Two of these reach under a table tennis table and press against its underside, so that a ball launcher can hang on the table's end. Datum S lies on the axis of an upright socket in the clamp, level with the table's top surface.

- The socket has a 14.25 mm bore, from 38 mm below S to 6.5 mm above; nothing may stand out at its top. An M4 set screw enters 30 mm below S.
- The table's edge is 11 mm from the axis. The top is 12 to 25 mm thick, with a rail under it, 50 mm wide and 80 mm deep.
- The part ends in a rubber cap with a 13.6 mm bore 21 mm deep, a 3 mm roof and a 28 mm plate, which presses up beyond the rail.
- In use it points 28° inward from the table's edge; for carrying it swings to 8° and must stay within 230 mm of S.
- The table pushes down on the cap with 80 N.
- 8,000 a year.

At 28° the cap must clear the rail by its own radius: (11 + 50 + 14) / sin 28° = 160 mm of reach. I take 187 mm, which puts the cap's near edge 63 mm inside the table's edge.

A steel tube of 14 x 2 mm fits the socket and the cap directly. It carries 80 N x 187 mm = 15 N m, and with a section modulus of 199 mm³ the stress is 75 MPa, low for S355.

Two bends in one plane make a U with uneven legs. Both bends have a 25 mm radius, the tightest for this tube. The cross piece passes 104 mm below the cap's face, under the 80 mm rail.

The socket leg rises 9 mm above the tube's free end. It stays just under the socket's top with the arm fully raised, the cap's face level with S, and 19 mm remain inside at the thickest table. Under load the leg cocks and locks there. Powder coating protects the tube.

The part in CadQuery (millimetres):

```python
"""Arm. From the axis of the leg that stands in the clamp's socket, level with the tube's free end, 3 mm under the cap's face. Under load it cocks and locks in its socket like a holdfast; the set screw keeps it when the robot is carried."""

import cadquery as cq

ARM_D = 14
ARM_WALL = 2
ARM_L = 187
ARM_DROP = 108
ARM_BEND_R = 25  # the tightest that this tube bears
ARM_RISE = 9  # of the socket leg above the free end

path = (
    cq.Workplane("XZ")
    .moveTo(0, ARM_RISE)
    .lineTo(0, -ARM_DROP + ARM_BEND_R)
    .tangentArcPoint((ARM_BEND_R, -ARM_DROP), relative=False)
    .lineTo(ARM_L - ARM_BEND_R, -ARM_DROP)
    .tangentArcPoint((ARM_L, -ARM_DROP + ARM_BEND_R), relative=False)
    .lineTo(ARM_L, 0)
    .wire()
)

arm = (
    cq.Workplane("XY")
    .workplane(offset=ARM_RISE)
    .circle(ARM_D / 2)
    .circle(ARM_D / 2 - ARM_WALL)
    .sweep(path)
)

result = arm
```
